- Purpose: to limit the swing of a rover's side beam to ±30° about a level pivot.
- Datum: the pivot's axis, where it leaves the end face of the fixed cross member.
- Fixed side: the cross member's underside, 20 mm wide, lies 10 mm below the axis. A 6 mm slot runs along its middle and takes M4 nuts about 10 mm long.
- Moving side: two round screw heads, 7 mm across, stand on the beam 20 mm below the axis and 27.1 mm to either side. They reach 2.8 mm inward past the end face.
- At 30° the nearer head's centre is 13.5 mm from the middle and 30.9 mm below the axis.
- Load: 190 N sideways from a head, in bumps.
- The beam passes 2 mm outside the end face. The 20 mm square stub on top of the beam turns about the axis only 0.5 mm outside that face, and at 30° its lower corner, rounded to 1.5 mm, dips to 13.1 mm below the axis, so the stop must not stand proud of the face.
- Two needed a year, for dry outdoor use.

At 30° the edge of the screw head is 13.5 - 3.5 = 10 mm from the middle. A stop 20 mm wide therefore meets either head at the right angle, with nothing to adjust. That is also the cross member's width.

A piece of 30 x 25 x 4 mm aluminium angle, sawn 20 mm long, does the whole job. The 25 mm leg hangs flush with the end face and reaches 35 mm below the axis, so it covers the full head, whose lower edge comes to 34.4 mm. The 4 mm wall is deeper than the 2.8 mm by which the heads reach in.

The blow pushes the leg along its width, where it is stiff: 190 N x 17 mm = 3.2 N m on a section of 4 x 20² / 6 = 267 mm³, or 12 MPa.

Two 4.5 mm holes in the foot, 11 and 23.5 mm from the corner, keep it from turning about a single screw. Their 12.5 mm spacing leaves room for two nuts in the slot.

CAD program (FreeCAD, mm):

```python
"""Bogie stop.

The origin is the angle's outer corner, at the middle of its width: on the end face, 10 mm below the pivot's axis.
x runs inward along the cross member's underside, y points down, and z runs across the width.
"""

import FreeCAD as App
import Part
from FreeCAD import Vector

Y = Vector(0, 1, 0)
M4_CLEAR = 4.5
PROFILE = 20
HALF = PROFILE / 2
STOP_ANGLE = (30, 25, 4)
STOP_SCREWS = (11, 23.5)


def make_angle(foot, leg, wall, holes):
    points = [(0, 0), (foot, 0), (foot, wall), (wall, wall), (wall, leg), (0, leg), (0, 0)]
    outline = Part.makePolygon([Vector(x, y, -HALF) for x, y in points])
    bracket = Part.Face(outline).extrude(Vector(0, 0, PROFILE))
    for at in holes:
        bracket = bracket.cut(Part.makeCylinder(M4_CLEAR / 2, wall, at, Y))
    return bracket


result = make_angle(*STOP_ANGLE, [Vector(x, 0, 0) for x in STOP_SCREWS])
Part.show(result)
```
